On the side of a dispensing machine's base sits a box with two air regulators, and it needs a removable cover for its outer side and both ends. The box is 110 mm high; its floor and top reach 80 mm out from the base wall. Its end faces are tabs that reach 28 mm down from the top, with the ends open below them; they are 277 mm apart, each with M4 threads 17 and 72 mm from the wall and 19 mm below the top. Two gauges with 40 mm dials must be readable: their centres lie 26 mm below the top, 131.5 and 179.5 mm from the front end face, and the dials end 79 mm from the wall. Keep within 90 mm of the wall. Expect knocks and splashes in a workshop. Yearly need: 60.

One U-shaped sheet closes all three open sides, so there are no corner joints. I use 1.5 mm 5052-H32, which bends at a 1.5 mm inside radius without cracking, laser cut with two bends and then powder coated.

The ends of the U lie on the box's end faces, which makes the cover 280 long outside. It reaches 82 from the base wall, leaving 1.5 in front of the dials, and its ends stop 0.5 short of the wall so that the paint doesn't rub. Four 4.5 mm holes take the M4 screws from the two ends, and the cover then pulls straight off sideways.

The windows are 42 across, 1 mm more than the dials all round. With centres 48 apart, 6 mm of sheet stays between them. The cover is as high as the box, 110, and needs no folds along its long edges.

The part in OpenSCAD (millimetres):

```openscad
// Air box cover, in the machine's coordinates: the base wall is at x = -585 with the box on its -x side, the box's front end face at y = 101.5 and its top at z = 162.

$fn = 96;
eps = 0.01;

CLEAR_4 = 4.5;
BASE_W = 1170;
TABLE_Z = 162;
THIN = 1.5;
AIR_X = [-667, -BASE_W / 2];
AIR_Y = [100, 380];
AIR_Z = [52, TABLE_Z];
AIR_SCREWS = [for (x = [-657, -602]) [x, TABLE_Z - 19]];
REGULATOR_AT = [-630, 281];
TRIM_AT = [-640, 233];
GAUGE_DROP = 26;

outer = AIR_X[0];
inner = AIR_X[1];
front = AIR_Y[0];
rear = AIR_Y[1];
low = AIR_Z[0];
top = AIR_Z[1];

// The area inside the cover's outline, set in by inset, with its two corners at x = outer rounded and its other end at x = end.
module outline(inset, r, end) {
    hull() {
        for (y = [front + inset + r, rear - inset - r])
            translate([outer + inset + r, y]) circle(r);
        translate([end - 1, front + inset])
            square([1, rear - front - 2 * inset]);
    }
}

// The section of the sheet, bent at an inside radius of one thickness.
module folded(t) {
    difference() {
        outline(0, 2 * t, inner - 0.5);
        outline(t, t, inner - 0.5 + eps);
    }
}

difference() {
    translate([0, 0, low]) linear_extrude(top - low) folded(THIN);

    for (p = AIR_SCREWS)
        translate([p[0], rear + eps, p[1]]) rotate([90, 0, 0])
            cylinder(d = CLEAR_4, h = rear - front + 2 * eps);

    // windows for the gauges
    for (p = [REGULATOR_AT, TRIM_AT])
        translate([outer - eps, p[1], top - GAUGE_DROP]) rotate([0, 90, 0])
            cylinder(d = 42, h = THIN + 2 * eps);
}
```
